This piece ends a sandwich ramp leaf on the landing side and carries a replaceable rubber lip.

Datum: x toward this end from mid-leaf, y from the outer edge, z from the leaf's underside.

- The core ends at x = 615. The deck skin's underside falls from z = 15.4 at x = 616 to 3.6 at 674; the bottom skin's upper face is at z = 1.9, up to x = 644.
- The lip fills y = 20.3 to 339.2, and must slide on from the fold side and stay without glue.
- A corner's peg enters from the outer side at x = 635 to 642, z = 3.9 to 7.9.
- Beyond y = 339.2, up to y = 355.5, a border piece needs a seat from x = 677 to 712, on a plane through x = 673, z = 0 that falls at 20.3°. It bears 400 N.
- The landing meets the lip near x = 712, z = -19, at 4 to 14°.
- End load 1,226 N; outdoors; 2,000 a year.

One constant section can fill the taper, take the peg and hold the lip, so I extrude it in 6063-T6, saw it and anodise it.

- **Body.** Four cells with 1.6 mm walls lie under the deck skin. Their webs, 14.5 mm apart, carry the wheels, and the second cell takes the peg.
- **Nose.** From x = 674 the section is solid, thinning to 4 mm at x = 712. With a wheel above x = 674, the moment at the nose's root is about 1,193 N × 38 mm = 45 N m.
- **Lip grooves.** Two dovetails, 4.3 mm at the neck and 7.3 mm at the base, hold the lip from above and below. They sit at x = 681 and 692, so they don't thin the nose at the same place.
- **Seat.** Beyond y = 339.2 the cells are milled away and the nose is cut to the border's plane. A 4 mm radius in the inside corner eases the stress at the ledge's root.

CAD program (FreeCAD, mm):

```python
"""Wide upper wedge. Its inner end is milled back to a ledge, on which the rim lies.

It is drawn with x toward its end of the leaf and mirrored last, so that the result lies at negative x.
"""

from math import atan, cos, degrees, radians, sin, tan
import FreeCAD as App
import Part
from FreeCAD import Vector

WIDTH, GRADIENT = 695, 1 / 6
FOLD_Y = 12  # the fold lies off centre, so that the narrow leaf folds inside the wide leaf's curb
WIDE = WIDTH / 2 + FOLD_Y
PLAY = 0.3
UPRIGHT = 60  # taller than any piece
BOTTOM_T = 0.46
CORE_T = 20
WALL = 1.3  # of rail and channel
BOND, JAW_GLUE = 0.1, 0.15  # glue lines: under each skin, and between each skin and the jaws
EDGE_R = 0.5
BOTTOM_Z = WALL + JAW_GLUE
CORE_Z = BOTTOM_Z + BOTTOM_T + BOND
CORE_TOP = CORE_Z + CORE_T
OUTER_EDGE = 4
TAPER = 11.5
BORDER = 20
FIELD = BORDER + PLAY
CREASE_X, LIP_X = 583, 675
WEDGE_X = 616
STEP_X = 646
TOE_X = 712
WEDGE_T, CELLS, CELL, CELL_R, STEP_R = 1.6, 4, 14.5, 1.5, 10
BELLY_Z, NOSE_T = -7, 4  # the solid nose: its underside at the root, and its thickness at the toe
LEDGE_X, LEDGE_R = 673, 4  # the nose runs on under the rim
LIP_T = 2.5
TOE_Z = -19
KEY_X, KEY_NECK, KEY_W, KEY_H, KEY_PLAY = (681, 692), 4, 7, 2.2, 0.15  # dovetails above and below
ROOT_R = 0.8
HARD_X = 722

WEDGE_L = WIDE - FIELD - OUTER_EDGE


def taper(x, z=CORE_TOP):
    """Height on the taper of what lies at z along the flat deck."""
    return z - (x - CREASE_X) * tan(radians(TAPER))


def sole(x):
    """Height of the lip's sole from the toe on, where it lies flat on the landing at 1:6."""
    return TOE_Z - (x - TOE_X) * GRADIENT


def height(line, x):
    (x0, z0), (x1, z1) = next(pair for pair in zip(line, line[1:]) if x <= pair[1][0])
    return z0 + (z1 - z0) * (x - x0) / (x1 - x0)


def prism(points, y=FIELD):
    """A section in x and z, extruded along the wedge."""
    corners = [Vector(x, y, z) for x, z in points]
    return Part.Face(Part.makePolygon(corners + corners[:1])).extrude(Vector(0, WEDGE_L, 0))


def dovetail(line, x, turn):
    """The groove for a key that holds the lip on the wedge's nose."""
    neck, wide, deep = KEY_NECK / 2 + KEY_PLAY, KEY_W / 2 + KEY_PLAY, KEY_H + KEY_PLAY
    slope = degrees(atan(height(line, x + 1) - height(line, x)))
    groove = prism([(-neck, -1), (neck, -1), (neck, 0), (wide, deep), (-wide, deep), (-neck, 0)], 0)
    groove.Placement = App.Placement(
        Vector(x, FIELD, height(line, x)), App.Rotation(Vector(0, -1, 0), turn + slope)
    )
    return groove


def fillet(shape, radius, chosen=lambda edge: True):
    """Round the chosen ones of the edges that run along the wedge."""
    edges = [e for e in shape.Edges if abs(e.tangentAt(e.FirstParameter).y) > 0.999]
    return shape.makeFillet(radius, [e for e in edges if chosen(e)])


def by_step(edge):
    c = edge.CenterOfMass
    return abs(c.x - STEP_X) < 1 and c.z < CORE_Z + 0.1


def by_end(edge):
    x = edge.CenterOfMass.x
    return x < WEDGE_X + 0.01 or x > TOE_X - 0.01


def by_dovetail(edge):
    return any(abs(edge.CenterOfMass.x - x) < KEY_W / 2 + 1 for x in KEY_X)


top = [(WEDGE_X, taper(WEDGE_X)), (LIP_X, taper(LIP_X)), (TOE_X, TOE_Z + NOSE_T + LIP_T)]
under = [(WEDGE_X, CORE_Z), (STEP_X, CORE_Z), (LIP_X, BELLY_Z), (TOE_X, TOE_Z + LIP_T)]

# A hollow extrusion that ends the taper between the skins; its nose carries the lip.
wedge = prism(under + top[::-1])
wedge = fillet(wedge, STEP_R, by_step)
wedge = fillet(wedge, ROOT_R, by_end)
wedge = wedge.cut(dovetail(top, KEY_X[0], 180)).cut(dovetail(under, KEY_X[1], 0))
wedge = fillet(wedge, EDGE_R, by_dovetail)
for k in range(CELLS):
    a, b = WEDGE_X + k * CELL + WEDGE_T, WEDGE_X + (k + 1) * CELL
    cell = prism(
        [(x, height(under, x) + WEDGE_T) for x in (a, b)]
        + [(x, height(top, x) - WEDGE_T) for x in (b, a)]
    )
    wedge = wedge.cut(fillet(cell, CELL_R))

# a rim slides in over its ledge
slope = atan(-(sole(HARD_X) + LIP_T) / (HARD_X - LEDGE_X))
ledge = App.Placement(
    Vector(LEDGE_X, WIDE - FIELD, 0), App.Rotation(Vector(0, 1, 0), degrees(slope))
)
above = Part.makeBox(UPRIGHT, BORDER, UPRIGHT)
above.Placement = ledge
arc = Part.Arc(
    Vector(0, 0, -UPRIGHT),
    Vector(LEDGE_R * sin(radians(45)), LEDGE_R * (1 - cos(radians(45))), -UPRIGHT),
    Vector(LEDGE_R, LEDGE_R, -UPRIGHT),
)
sides = Part.makePolygon([
    Vector(LEDGE_R, LEDGE_R, -UPRIGHT),
    Vector(LEDGE_R, BORDER, -UPRIGHT),
    Vector(-2 * UPRIGHT, BORDER, -UPRIGHT),
    Vector(-2 * UPRIGHT, 0, -UPRIGHT),
    Vector(0, 0, -UPRIGHT),
])
behind = Part.Face(Part.Wire([arc.toShape()] + sides.Edges)).extrude(Vector(0, 0, 2 * UPRIGHT))
behind.Placement = ledge

wedge = wedge.cut(above).cut(behind).removeSplitter()
result = wedge.mirror(Vector(0, 0, 0), Vector(1, 0, 0))
Part.show(result)
```
